A hose trough stands off each side of a machine column, held at an upper and a lower point. One piece should serve both points on both sides. Datum: the column's side face, and the forward of two screws in it.

- Each point has two M6 threads behind the column's 2 mm sheet, at 0 and 40 mm, going rearward.
- The trough's middle is 125 mm out from the side face, and the trough is 100 mm wide.
- It has a flat upright tab at each point, with two holes for M6, 18 mm either side of its middle.
- The piece lies behind the upper tab, whose rear face is at 89 mm, and ahead of the lower tab, whose front face is at 90 mm.
- People will pull on the trough to move the machine: 300 N, forward or back, on one point.
- 600 a year, indoors.

An L does it: one leg on the column, the other out behind or ahead of the trough's tab. I bend it from 8 mm S235, 30 mm high, with legs of 112 and 173 mm.

The pull sets the thickness. At the slot nearest the bend, 300 x 125 = 37,500 N mm over 23.4 x 8² / 6 = 250 mm³ gives 150 MPa, under two thirds of yield; 6 mm plate would reach 267, past yield.

The tabs lie on opposite faces of the outer leg, so the same piece sits 7 mm farther back at the upper point. Slots with 11 mm between their end centres cover this and leave 4 mm for adjustment. The outer leg has two tapped M6 holes, so the trough goes on without nuts. The piece is symmetrical in height and can be turned over for the other side.

CAD program (build123d, mm):

```python
"""Trough bracket.

x runs rearward from the outer leg's rear face, y outward from the column's side face, z up from the middle of the height.
The forward screw is at x = -97 at the upper point and at x = -90 at the lower.
BRACKET_SCREW and TROUGH_START count x from 25 behind that screw.
"""

from functools import cache
from math import cos, radians, sin, tan
from build123d import *

SHEET = 2
STRIP = 3
FLAT = 4
PLATE = 6
THICK = 8
BEND_R = {SHEET: 2, STRIP: 3, FLAT: 4, PLATE: 8, THICK: 12}  # inside radius on the brake
CLEAR = {3: 3.4, 4: 4.5, 5: 5.5, 6: 6.6, 8: 9, 10: 11, 12: 13}  # ISO 273 medium, but fine for M12
PLAY = 4  # the length of a slot that takes up the scatter of welding
COLUMN_Y = 155
TROUGH_Y = 280
TROUGH_W = 100
TROUGH_START = (64, 994)
TROUGH_RUN = ((30, -55, 45), (4, -70, 130), (4, -77, 60), (520, 22, 2), (36, 0, 0))  # straight, turn, inside radius
BRACKET_H, BRACKET_SIDE, BRACKET_SCREW, BRACKET_PAIR = 30, 112, (-25, 15), 18
X, Y, Z = Vector(1, 0, 0), Vector(0, 1, 0), Vector(0, 0, 1)
SIDES = (-1, 1)
CUT = Mode.SUBTRACT


def frame(at, up=Z, along=None):
    """A place whose z points along up."""
    return Plane(Vector(at), x_dir=along or (Y if abs(up.X) > 0.5 else X), z_dir=up).location


def boss(points, way, d, length, mode=Mode.ADD):
    with Locations(*[frame(p, way) for p in points]):
        Cylinder(d / 2, length, align=(Align.CENTER, Align.CENTER, Align.MIN), mode=mode)


def drill(points, way, d, depth):
    boss(points, way, d, depth, CUT)


def slots(points, way, along, d, length, depth):
    """Long holes; length is between their centres."""
    with BuildSketch(*[Plane(frame(p, way, along)) for p in points]) as sketch:
        SlotCenterToCenter(length, d)
    extrude(sketch.sketch, amount=depth, dir=way, mode=CUT)


def folded(points, t, plane=Plane.XY, radii=None, depth=None):
    """The section of a bent sheet: one face follows the points, and the metal lies to their left."""
    points, depth = [Vector(*p) for p in points], depth or t
    ways = [(b - a).normalized() for a, b in zip(points, points[1:])]
    left = [Z.cross(w) for w in ways]
    mitres = [left[0], *((a + b) / (1 + a.dot(b)) for a, b in zip(left, left[1:])), left[-1]]
    other = [p + m * depth for p, m in zip(points, mitres)]
    bends = [(r, a.cross(b).Z > 0) for r, a, b in zip(radii or [BEND_R[t]] * len(ways), ways, ways[1:])]
    with BuildSketch() as sketch:
        with BuildLine():
            FilletPolyline(*points, radius=[r + depth * to_left for r, to_left in bends])
            FilletPolyline(*other, radius=[r + depth * (not to_left) for r, to_left in bends])
            Line(points[0], other[0])
            Line(points[-1], other[-1])
        make_face()
    return plane * sketch.sketch


def course(start, legs):
    """Corners of a line that starts upward and runs through straights and arcs."""
    points, heading, before = [start], 90, 0
    for straight, turn, r in legs:
        after = (r + SHEET * (turn > 0)) * tan(radians(abs(turn) / 2))
        length, (x, z) = before + straight + after, points[-1]
        points.append((x + length * cos(radians(heading)), z + length * sin(radians(heading))))
        heading, before = heading + turn, after
    return points


TROUGH = course((0, 0), TROUGH_RUN)
TROUGH_HOLES = [(0, BRACKET_H / 2), (TROUGH[-1][0], TROUGH[-1][1] + BRACKET_H / 2)]
BRACKETS = [(TROUGH_START[0] + x + off, TROUGH_START[1] + z) for (x, z), off in zip(TROUGH_HOLES, (THICK, 0))]


@cache
def make_trough_bracket():
    reach, upper, lower = TROUGH_Y - COLUMN_Y, BRACKETS[0][0], BRACKETS[1][0]
    with BuildPart() as p:
        extrude(folded([(-BRACKET_SIDE, 0), (0, 0), (0, reach + TROUGH_W / 2 - SHEET)], THICK), amount=BRACKET_H / 2, both=True)
        slots([(x - (upper + lower) / 2, 0, 0) for x in BRACKET_SCREW], Y, X, CLEAR[6], upper - lower + PLAY, THICK)
        drill([(0, reach + s * BRACKET_PAIR, 0) for s in SIDES], -X, 6, THICK)
    return p.part


result = make_trough_bracket()
```
